The front of a hot-swap drive tray houses its latch, lets in 0.5 l/s of air and shows two lights. Positions are ahead of the frame's front wall, across from the centreline (near or far) and up from the lower face. The frame's 0.6 plates, 26 over the outside and 100.7 wide, reach 22.5 ahead; 3 mm tapping screws come through the wall 35 near and 11.3 far, 21.2 up, and an M3 screw enters the near rail 6.1 ahead, 7.3 up. The far rail's nose, its outer face 51.55 far, reaches 15 ahead; it stands from 16 up to the top, where its edge turns out to 53.3 far. Eleven spring fingers, 8.1 apart under the top plate, reach 18 ahead and need a bed 0.7 below the plate's underside. A latch lever and its release button, both 6.4 thick and centred 19.7 up, turn on 2 mm pins: the lever's 14.2 ahead, 48.5 near, the button's 9.2 ahead, 30.2 far. The lever opens 82 degrees. The button's spring, 4.8 across, sits 39.8 far, 19 up. Light-pipe ends, 3 mm round, come 50.4 far, 4.4 and 10.4 up. The lever's pin carries up to 350 N. It may stand 31 ahead; flame class V-0; 100,000 a year.

So many seats and stops in one piece call for an injection moulding, here in PC-ABS V0. It is pulled front to rear, with 0.6 degrees of draft; slides form the pin holes and the side screw's seat.

A slot 6.7 high runs across the front for lever and button and is open at both ends. Its back carries their stops and a peg for the button's spring. Its mouth is chamfered to gather in a lever that droops.

The pin holes are 0.02 under the pin, for a press fit. Beside the slot, the lever's pin bears on about 2 mm of plastic above and below: 350/(2 × 2 × 2) = 44 MPa, close enough to the material's strength to need a test.

Below the slot, 30 vents open about 670 mm², so air enters at 0.75 m/s. Two bosses, 6.2 across, rest on the frame's wall and take the tapping screws. An ear reaches back along the near rail for the M3 screw.

The part in FreeCAD (millimetres):

```python
"""Bezel. +x is the rear, -y the near side and z = 0 the lower face; the front of the frame's wall is at x = -2.8."""

from math import cos, radians, sin, tan

import FreeCAD as App
import Part
from FreeCAD import Vector

LENGTH = 147
HEIGHT = 26
DRIVE_W = 101.6
HEAD_D = 5.4
CONE = 120
T, R = 0.6, 0.6  # sheet, inside bend radius
RAIL_IN = DRIVE_W / 2 + 0.15
WALL_X, PLATE_TIP, PLATE_CORNER, PLATE_R = -2.2, -25.3, -21.5, 2
PLATE_HALF = RAIL_IN - R
FINGERS = 11
FINGER_PITCH = 8.1
FINGER_Y = [(i - (FINGERS - 1) / 2) * FINGER_PITCH for i in range(FINGERS)]
BOSS_Y = (-35, 11.3)
BOSS_Z = 21.2
RAIL_OUT = RAIL_IN + T
EDGE_OUT = 53.3
WEB_TOP = HEIGHT - R - T
FAR_NOSE = -17.8
PIPE_NOTCH = 16
EAR_SCREW = (-8.9, 7.3)
FINGER_END = -20.8
DRAFT, NOSE_X, BACK_X, WALL, EDGE_R = 0.6, -33.2, -12.7, 1.5, 0.5
LEAN = tan(radians(DRAFT))
NEAR_Y, FAR_Y, FAR_STEP = -53.5, 54.3, -20
FRONT = [(-28.2, NEAR_Y), (-31.9, -38), (-33, -23), (-31, 0), (-28.2, FAR_Y)]
SLOT_Z, SLOT_H, SLOT_END, SLOT_LEAD = 19.7, 6.7, -22, 0.5  # the slot runs out at the far side, as deep as its end; its mouth is chamfered
VENTS, VENT_PITCH, VENT_Y, VENT_Z, VENT = 15, 6.25, -2.75, (5, 11.2), (5.1, 4.8, 1.6)
LED_Y, LED_Z, LED_D = 50.4, (4.4, 10.4), 3
EAR_Y, EAR_END, EAR_TOP, EAR_SINK, EAR_DISH, EAR_HOLE = -53.2, -1.9, 14.9, 7.4, 0.45, 3.4  # a shallow dish round the screw's seat
GRILLE, LED_SEAT, ROOM_Y, ROOM_Z, FINGER_BED = 2.2, -24.5, (-51, 44.4), (2.3, 13.9), 24.7
BOX_BACK, BOX_Y, TAIL_RIB = -4.1, (20, 44.3), -8  # inside of the button's housing, and the front of the rib that stops its tail
BACK_WALL_END, HEEL_STOP = 17, (-12.2, -9.5)
BOSS_D, BOSS_HOLE = 6.2, 2.5
TAPPER_L = 8
PIN_D = 2
PIN_GRIP = 0.02
PIN_LUG = 2.5 * PIN_D  # from the button's pin to the edges of its lug
LEVER_PIVOT = (-17, -48.5)
LEVER_OPEN = 82
HEEL_BACK = 4.2
HUB_BACK = 5.5
LEVER_BACK = -22.5
SHOULDER = [(-40, -45), (-25.6, -45.5, 1), (-25.6, -49.1, 0.6), (-23.6, -49.1, 2), (-21.2, -48.1)]  # corners of the lever's shoulder, in x and y; the chamfers of the slot's mouth start abreast of the first
STOP_PLAY = 0.1  # at the rib that stops the shut lever; under the thumb its tip gives 0.15 more, so the hook drops in
BUTTON_PIVOT = (-12, 30.2)
BUTTON_HUB = 2.2
TAIL_Y = BUTTON_PIVOT[1] + BUTTON_HUB + 1
COIL_R = 2.95
COIL_WIRE = 0.55
SPRING_D = 4.8
SPRING_WIRE = 0.6
SPRING_Y = 39.8
SPRING_Z = 19


def through(plane, corners):
    """A polygon on a named plane, extruded right through the tray."""
    if plane == "XY":
        points = [Vector(x, y, -LENGTH / 2) for x, y in corners]
        way = Vector(0, 0, LENGTH)
    else:
        points = [Vector(x, -LENGTH / 2, z) for x, z in corners]
        way = Vector(0, LENGTH, 0)
    return Part.Face(Part.makePolygon(points + points[:1])).extrude(way)


def sink_depth(diameter, hole):
    return (diameter - hole) / 2 / tan(radians(CONE / 2))


def plate_plan(gap=0):
    """The frame's top and bottom plates, with their bowed front edge."""
    half, corner = PLATE_HALF + gap, PLATE_CORNER - gap
    near, far = Vector(corner, -half, -1), Vector(corner, half, -1)
    bow = Part.Arc(near, Vector(PLATE_TIP - gap, 0, -1), far).toShape()
    sides = Part.makePolygon([far, Vector(0, half, -1), Vector(0, -half, -1), near])
    plan = Part.Face(Part.Wire([bow] + sides.Edges)).extrude(Vector(0, 0, HEIGHT + 2))
    corners = [e for e in plan.Edges if e.BoundBox.ZLength > 1 and e.CenterOfMass.x < corner / 2]
    return plan.makeFillet(PLATE_R + gap, corners)


def front_plan(gap=0, bottom=-1, top=HEIGHT + 1):
    """All that lies behind the S-curved front, which bezel and lever share; gap moves its outline outward."""
    points = [Vector(x, y, bottom) for x, y in FRONT]
    edges = [Part.Arc(*points[:3]).toShape()]
    for start, end in zip(points[2:], points[3:]):
        # each arc leaves along the tangent of the one before
        chord = end - start
        way = edges[-1].tangentAt(edges[-1].LastParameter) + chord * (1 / chord.Length)
        middle = start + way * (chord.dot(chord) / (2 * way.dot(chord)))
        edges.append(Part.Arc(start, middle, end).toShape())
    far = Vector(0, FAR_Y + FRONT[-1][0] * LEAN, bottom)
    near = Vector(0, NEAR_Y - FRONT[0][0] * LEAN, bottom)
    edges += Part.makePolygon([points[-1], far, near, points[0]]).Edges
    height = Vector(0, 0, top - bottom)
    plan = Part.Face(Part.Wire(edges)).extrude(height)
    for corner, radius in ((points[0], 3.5), (points[-1], 1.5)):
        middle = corner + height * 0.5
        nearest = min(plan.Edges, key=lambda e: (e.CenterOfMass - middle).Length)
        plan = plan.makeFillet(radius, [nearest])
    if gap:
        floor = min(plan.Faces, key=lambda f: f.CenterOfMass.z)
        outline = Part.Wire(floor.OuterWire.OrderedEdges).makeOffset2D(gap)
        plan = Part.Face(outline.Wires[0]).extrude(height)
    return plan


def rearward(y0, y1, z0, z1, x0, x1, lean=LEAN):
    """A part of the bezel, sized in y and z at x0, that narrows on its way to x1."""
    inset = lean * (x1 - x0)
    plan = through("XY", [(x0, y0), (x1, y0 + inset), (x1, y1 - inset), (x0, y1)])
    side = through("XZ", [(x0, z0), (x1, z0 + inset), (x1, z1 - inset), (x0, z1)])
    return plan.common(side)


def core(y0, y1, z0, z1, x):
    """A room, sized in y and z at its floor x, that widens toward the rear."""
    return rearward(y0, y1, z0, z1, x, 0, -LEAN)


def round_outline(y0, y1, z0, z1, radius, x):
    """A rectangle with rounded corners, square to the x axis."""
    low_y, high_y, low_z, high_z = y0 + radius, y1 - radius, z0 + radius, z1 - radius
    arcs = []
    for y, z, angle in ((high_y, high_z, 0), (low_y, high_z, 90), (low_y, low_z, 180), (high_y, low_z, 270)):
        turns = [radians(angle + turn) for turn in (0, 45, 90)]
        arcs.append(Part.Arc(*[Vector(x, y + radius * cos(a), z + radius * sin(a)) for a in turns]).toShape())
    edges = []
    for arc, following in zip(arcs, arcs[1:] + arcs[:1]):
        start, end = arc.valueAt(arc.LastParameter), following.valueAt(following.FirstParameter)
        edges += [arc, Part.LineSegment(start, end).toShape()]
    return Part.Wire(edges)


def round_core(y0, y1, z0, z1, radius, x0, x1=0):
    """A room with rounded corners, sized in y and z at x0, that widens on its way to x1."""
    grow = LEAN * (x1 - x0)
    floor = round_outline(y0, y1, z0, z1, radius, x0)
    mouth = round_outline(y0 - grow, y1 + grow, z0 - grow, z1 + grow, radius + grow, x1)
    return Part.makeLoft([floor, mouth], True, True)


def bezel_body():
    """The bezel before its vents, its slot and its holes are cut."""
    seat, bed, floor, (pin_x, pin_y) = WALL_X - T, FINGER_BED - 0.1, ROOM_Z[1] + 0.3, BUTTON_PIVOT
    body = rearward(NEAR_Y - 1, FAR_Y + 1, 0, HEIGHT, NOSE_X, BACK_X).common(front_plan())
    faces = sorted(body.Faces, key=lambda f: f.CenterOfMass.z)
    rims = [e for f in (faces[0], faces[-1]) for e in f.Edges if e.CenterOfMass.x < BACK_X - 0.1]
    body = body.makeFillet(EDGE_R, rims)

    # seats of the frame's plates and far rail, and the bed under the fingers
    front = PLATE_TIP - 1
    for z, way in ((T, -1), (HEIGHT - T, 1)):
        wedge = through("XZ", [(front, z), (0, z + way * front * LEAN), (0, z + way), (front, z + way)])
        body = body.cut(wedge.common(plate_plan(0.2)))
    body = body.cut(core(FINGER_Y[0] - 3, FINGER_Y[-1] + 3, FINGER_BED, HEIGHT + 2, FINGER_END - 1))
    body = body.cut(core(EDGE_OUT, FAR_Y + 2, -2, HEIGHT + 2, FAR_STEP))

    # the far rail's nose lies inside a cheek that keeps it from splaying
    inner, cheek, outer, low, high = PLATE_HALF + 0.1, RAIL_OUT + 0.05, FAR_Y + 2, PIPE_NOTCH - 0.2, WEB_TOP - 0.2
    for y1, z0, z1 in ((cheek, ROOM_Z[0], HEIGHT + 2), (outer, ROOM_Z[0], low), (outer, high, HEIGHT + 2)):
        body = body.cut(core(inner, y1, z0, z1, FAR_NOSE - 0.2))

    # rooms behind the grille, round the light pipe and behind the slot's end
    behind = front_plan(-GRILLE).fuse(through("XY", [(SLOT_END, NEAR_Y), (1, NEAR_Y), (1, FAR_Y), (SLOT_END, FAR_Y)]))
    body = body.cut(round_core(*ROOM_Y, *ROOM_Z, 1, NOSE_X).common(behind))
    body = body.cut(round_core(ROOM_Y[1] + WALL + 0.2, LED_Y + 1.8, *ROOM_Z, 1, LED_SEAT))
    body = body.cut(round_core(BOX_Y[1] + WALL + 0.3, cheek - 0.1, low - 0.2, high - 1, 1, SLOT_END + WALL))

    # ear for the side screw, and the guard under the light pipe
    rounded = through("XZ", [(NOSE_X, 0.2), (EAR_END, 0.2), (EAR_END, EAR_TOP), (NOSE_X, EAR_TOP)])
    rounded = rounded.makeFillet(1.8, [e for e in rounded.Edges if e.BoundBox.YLength > 1])
    body = body.fuse(rearward(EAR_Y, -RAIL_OUT, 0.2, EAR_TOP, BACK_X, EAR_END).common(rounded))
    body = body.fuse(rearward(RAIL_OUT + 0.1, EDGE_OUT - 0.1, 0.2, ROOM_Z[0] - 0.1, BACK_X, WALL_X))

    # housing of the button, lug for its pin, block of the heel's stop, and the screw bosses
    body = body.fuse(rearward(BOX_Y[0], BOX_Y[1] + WALL, floor, bed, BACK_X, seat - 0.2))
    body = body.fuse(rearward(pin_y - PIN_LUG, pin_y + PIN_LUG, T + 0.2, ROOM_Z[0] - 0.3, BACK_X, pin_x + PIN_LUG))
    body = body.fuse(rearward(-PLATE_HALF, LEVER_PIVOT[1] + 8, floor, bed, BACK_X, HEEL_STOP[1]))
    length, depth = seat - BACK_X, TAPPER_L + 1
    for y in BOSS_Y:
        boss = Part.makeCone(BOSS_D / 2, BOSS_D / 2 - length * LEAN, length, Vector(BACK_X, y, BOSS_Z), Vector(1, 0, 0))
        hole = Part.makeCone(BOSS_HOLE / 2, BOSS_HOLE / 2 - depth * LEAN, depth, Vector(seat, y, BOSS_Z), Vector(-1, 0, 0))
        body = body.fuse(boss).cut(hole)
    return body.removeSplitter()


def vents():
    """The bezel's vents, which widen toward the rear."""
    width, height, radius = VENT
    vent = round_core(-width / 2, width / 2, -height / 2, height / 2, radius, NOSE_X, LED_SEAT)
    places = [(0, VENT_Y + (i - (VENTS - 1) / 2) * VENT_PITCH, z) for z in VENT_Z for i in range(VENTS)]
    return Part.makeCompound([vent.translated(Vector(*p)) for p in places])


def lever_slot():
    """The room for lever and button, as it is cut from the front. Its back holds their stops and spring seats."""
    (x, y), (box_near, box_far), rib = LEVER_PIVOT, BOX_Y, BOSS_Y[1]
    wall_x, rib_x = x + COIL_R + COIL_WIRE / 2, LEVER_BACK + STOP_PLAY
    low, high = SLOT_H / 2, SLOT_H / 2 + (BOX_BACK - NOSE_X) * LEAN
    heel = [(u, y + (HEEL_BACK - (u - x) * cos(radians(LEVER_OPEN))) / sin(radians(LEVER_OPEN))) for u in reversed(HEEL_STOP)]
    plan = [(NOSE_X, NEAR_Y - 2), (BACK_X, NEAR_Y), (BACK_X, -PLATE_HALF - 0.2), (HEEL_STOP[1], -PLATE_HALF), *heel, (wall_x, y + HUB_BACK + 0.5),
            (wall_x, rib - 0.7), (rib_x, rib - 0.55), (rib_x, rib + 0.55), (wall_x, rib + 0.7),
            (wall_x, BACK_WALL_END), (BACK_X, BACK_WALL_END + 0.2), (BACK_X, box_near - 0.6), (BOX_BACK, box_near),
            (BOX_BACK, TAIL_Y - 0.02), (TAIL_RIB, TAIL_Y + 0.03), (TAIL_RIB, TAIL_Y + WALL - 0.1), (BOX_BACK, TAIL_Y + WALL),
            (BOX_BACK, box_far - 0.15), (SLOT_END, box_far + 0.05), (SLOT_END, FAR_Y + 1), (NOSE_X, FAR_Y + 2)]
    slot = through("XZ", [(BOX_BACK, SLOT_Z - low), (BOX_BACK, SLOT_Z + low), (NOSE_X, SLOT_Z + high), (NOSE_X, SLOT_Z - high)])
    slot = slot.common(through("XY", plan))

    # peg that grips the button's spring
    slot = slot.cut(Part.makeCone(SPRING_D / 2 - SPRING_WIRE, 1.3, 2.5, Vector(BOX_BACK, SPRING_Y, SPRING_Z), Vector(-1, 0, 0)))

    # chamfers of the mouth, along floor and roof
    z, rise, near, far = SLOT_Z - high - SLOT_LEAD, 2 * SLOT_LEAD, SHOULDER[0][1], ROOM_Y[1] + 6
    corners = [(near, z), (far, z), (far + rise * LEAN, z + rise), (near - rise * LEAN, z + rise), (near, z)]
    lead = Part.Face(Part.makePolygon([Vector(NOSE_X, v, w) for v, w in corners]))
    lead = lead.extrude(Vector(FRONT[0][0] + 1.5 - NOSE_X, 0, 0))
    bevel = 2.5 * SLOT_LEAD
    bevelled = front_plan(0.1, z - 2, z - 0.1 + bevel).common(rearward(NEAR_Y - 1, FAR_Y + 1, 0, HEIGHT, NOSE_X, BACK_X))
    roof = max(bevelled.Faces, key=lambda f: f.CenterOfMass.z)
    bevelled = bevelled.makeChamfer(bevel, [e for e in roof.Edges if e.CenterOfMass.x < BACK_X - 0.1])
    lead = lead.cut(bevelled)
    return slot.fuse(lead).fuse(lead.mirror(Vector(0, 0, SLOT_Z), Vector(0, 0, 1)))


def ear_seat():
    """The side screw's hole, its seat, and the dish round it."""
    hole, head, sink, deep = EAR_HOLE / 2, HEAD_D / 2, EAR_SINK / 2, 0.2 - RAIL_OUT - EAR_Y
    corners = [(0, 0), (0, deep), (hole, deep), (hole, EAR_DISH + sink_depth(HEAD_D, EAR_HOLE)), (head, EAR_DISH), (sink, 0), (0, 0)]
    profile = Part.Face(Part.makePolygon([Vector(x, y, 0) for x, y in corners]))
    seat = profile.revolve(Vector(0, 0, 0), Vector(0, 1, 0), 360)
    return seat.translated(Vector(EAR_SCREW[0], EAR_Y, EAR_SCREW[1]))


bezel = bezel_body().cut(vents()).cut(lever_slot()).cut(ear_seat())

# the two holes for the light pipe, as they are cut from the front
mouth = FRONT[-1][0] - 0.3
sink_r = (LED_D + 2.4) / 2
for z in LED_Z:
    centre = Vector(mouth, LED_Y, z)
    bezel = bezel.cut(Part.makeCylinder((LED_D + 0.2) / 2, LED_SEAT - mouth, centre, Vector(1, 0, 0)))
    bezel = bezel.cut(Part.makeCone(sink_r, 0, sink_r, centre, Vector(1, 0, 0)))

for x, y in (LEVER_PIVOT, BUTTON_PIVOT):
    bezel = bezel.cut(Part.makeCylinder((PIN_D - PIN_GRIP) / 2, HEIGHT, Vector(x, y, 0)))

result = bezel.removeSplitter()
Part.show(result)
```
